Design the tubular wall of a filter cage. In our parts washer 284 L/min of hot solution flows outward through a felt bag, and this wall has to stop the bag from bursting while letting the flow out.

Measure down from the top of the cage's collar, a ring 3 mm thick with a 170 mm bore, to which the wall is joined from below. The bag hangs from the collar's top and is 406 mm long and nominally 178 mm wide. Its bottom should rest on a floor plate that closes the wall's lower end. The cage drops through a 175 mm seat into a vessel of 195 mm bore.

The worst case is a fully clogged bag. The pump gives 4.1 bar at 284 L/min and more when nothing flows, so take the vessel's design pressure of 6.9 bar across the bag, pushing outward on the wall and down on the floor. The solution is alkaline, at 60 to 80 °C, and the cage is lifted out wet for bag changes. Plan for 150 a year.

A clogged bag turns this wall into a pressure vessel full of openings, so the metal between the openings sets the design.

The tube is 173 mm outside, 1.5 mm thick and 403 mm long; with the 3 mm collar that matches the 406 mm bag. Its 170 mm bore is narrower than the bag, so the steel takes the pressure before the felt is stretched. Outside, 11 mm remains to the vessel for the flow.

There are 22 rows of eight slots, each 6 mm high and 36° long. Between rows stand unbroken hoops 12.3 mm high: 0.69 × 85 × 18.3 / (1.5 × 12.3) = 58 MPa. Between the slots of a row, eight strips 13.5 mm wide carry the floor's 15.7 kN: 15700 / (8 × 13.5 × 1.5) = 97 MPa. Stainless 304 yields at about 155 MPa at 100 °C, so both hold.

The slots are laser-cut in the flat strip, which is then rolled and butt-welded. Stainless 304, passivated, suits thin metal that is often left wet in air.

The part in build123d (millimetres):

```python
"""Cage wall. z = 0 is its lower end, 406 mm below the collar's top; z points up, and the collar sits on z = 403."""

import math
from build123d import *
from build123d.topology import SkipClean

CAGE_D = 173
CAGE_L = 403
CAGE_T = 1.5
CAGE_SLOT, CAGE_SLOTS, CAGE_ROWS = (36, 6), 8, 22  # degrees and height; the hoops between them bear the pump's whole pressure
Z = Vector(0, 0, 1)
CUT = Mode.SUBTRACT
ON_BASE = (Align.CENTER, Align.CENTER, Align.MIN)


def at(point, way=Z, across=None):
    """The place at a point with z along way, and x along across."""
    return Plane(point, x_dir=across, z_dir=way).location


def circle_of(d, count, start=0):
    return [(d / 2 * math.cos(a), d / 2 * math.sin(a)) for a in (math.radians(start + 360 * k / count) for k in range(count))]


def rod(d, length, start=(0, 0, 0), way=Z, mode=Mode.ADD):
    with Locations(at(start, way)):
        Cylinder(d / 2, length, align=ON_BASE, mode=mode)


def drill(d, depth, places=((0, 0, 0),), way=Z):
    with Locations(*[at(Vector(place), way) for place in places]):
        Cylinder(d / 2, depth, align=ON_BASE, mode=CUT)


def ring(outside, bore, length):
    with BuildPart() as piece:
        rod(outside, length)
        drill(bore, length)
    return piece.part


(span, height), pitch = CAGE_SLOT, CAGE_L / CAGE_ROWS
sector = [circle_of(d, 1, side * span / 2)[0] for d, side in ((CAGE_D / 2, -1), (1.2 * CAGE_D, -1), (1.2 * CAGE_D, 1), (CAGE_D / 2, 1))]
with BuildPart() as row:
    add(ring(CAGE_D, CAGE_D - 2 * CAGE_T, pitch))
    with BuildSketch(Plane.XY.offset(pitch / 2)):
        with PolarLocations(0, CAGE_SLOTS, 180 / CAGE_SLOTS):
            Polygon(*sector, align=None)
    extrude(amount=height / 2, both=True, mode=CUT)
with BuildPart() as wall, SkipClean():
    with Locations(*[(0, 0, k * pitch) for k in range(CAGE_ROWS)]):
        add(row.part)

result = wall.part
```
